- Job: close the top of a welded base frame, and carry the cabinets that stand on it.
- Datum: the column's axis, x across and y to the rear. The frame below is 660 wide and runs from y = -580 to 990. At y = -580 it is welded to a cross beam of the same height, 1,490 long, which lies in front of it. Its side members are 130 wide with corners rounded at 8.
- The column's foot plate, 330 x 230, is centred on the datum and must rest on the frame itself.
- Cabinet floors are held by M6 screws from above at (±160, -320), (±160, -250), (-100, 260), (140, 260), (-100, 820) and (140, 820). Two more M6 points are wanted at (±60, -530). Nobody can hold a nut below.
- Cables pass down at (60, 600) through a grommet for a 40 mm hole.
- Load: a rear cabinet of 80 kg, whose side walls stand at x = ±190 over 800 mm.
- 200 a year.

The cabinet's walls stand just inside the frame's side members, 18 mm from the flat of their tops. Half of 80 kg on that lever is 7,060 Nmm, spread over 800 mm of 3 mm plate: 7,060 / 1,200 = 6 MPa. So plain 3 mm S235 will do, without ribs.

I cut it by laser as one flat sheet, 654 x 1,564. It stays 3 mm inside the frame's edge at the sides and the rear, and 3 mm behind the cross beam in front. Along the sides the members' rounded corners fall away below it, and that groove takes the stitch welds.

The opening for the column's foot is 340 x 240, 5 mm clear on every side, so the arm's moment goes straight into the frame and never through this sheet.

Ten holes of 8.7 take M6 clinch nuts. Three millimetres would hold only three turns of an M6 thread, and the nuts cannot be reached once the frame is closed. The cable hole is 40.

The model, in CadQuery:

```python
"""Deck."""

import cadquery as cq

CLINCH = {4: (5.4, 7.9, 2), 5: (6.4, 8.7, 2), 6: (8.7, 11, 4)}  # self-clinching nuts: hole, body, height
BEAM_W = 160
BEAM_FRONT = -740
BASE_W = 660
BASE_REAR = 990
DECK = 3
DECK_SCREWS = [(x, -530) for x in (-60, 60)]
COLUMN_FOOT = (330, 230, 20)
WIDE_PORT = 40  # hole for the cables' grommet
FRONT_FLOOR_SCREWS = [(x, y) for x in (-160, 160) for y in (-320, -250)]
REAR_FLOOR_SCREWS = [(x, y) for x in (-100, 140) for y in (260, 820)]

DECK_PORT = (60, 600)

front = BEAM_FRONT + BEAM_W
column_opening = (
    cq.Workplane("XY")
    .box(COLUMN_FOOT[0] + 10, COLUMN_FOOT[1] + 10, DECK, centered=(True, True, False))
    .edges("|Z")
    .fillet(5)
)

result = (
    cq.Workplane("XY")
    .box(BASE_W - 6, BASE_REAR - front - 6, DECK, centered=(True, True, False))
    .edges("|Z")
    .fillet(4)
    .translate((0, (front + BASE_REAR) / 2, 0))
    .cut(column_opening)
    .faces(">Z")
    .workplane(origin=(0, 0, DECK))
    .pushPoints(FRONT_FLOOR_SCREWS + REAR_FLOOR_SCREWS + DECK_SCREWS)
    .hole(CLINCH[6][0])
    .pushPoints([DECK_PORT])
    .hole(WIDE_PORT)
)
```
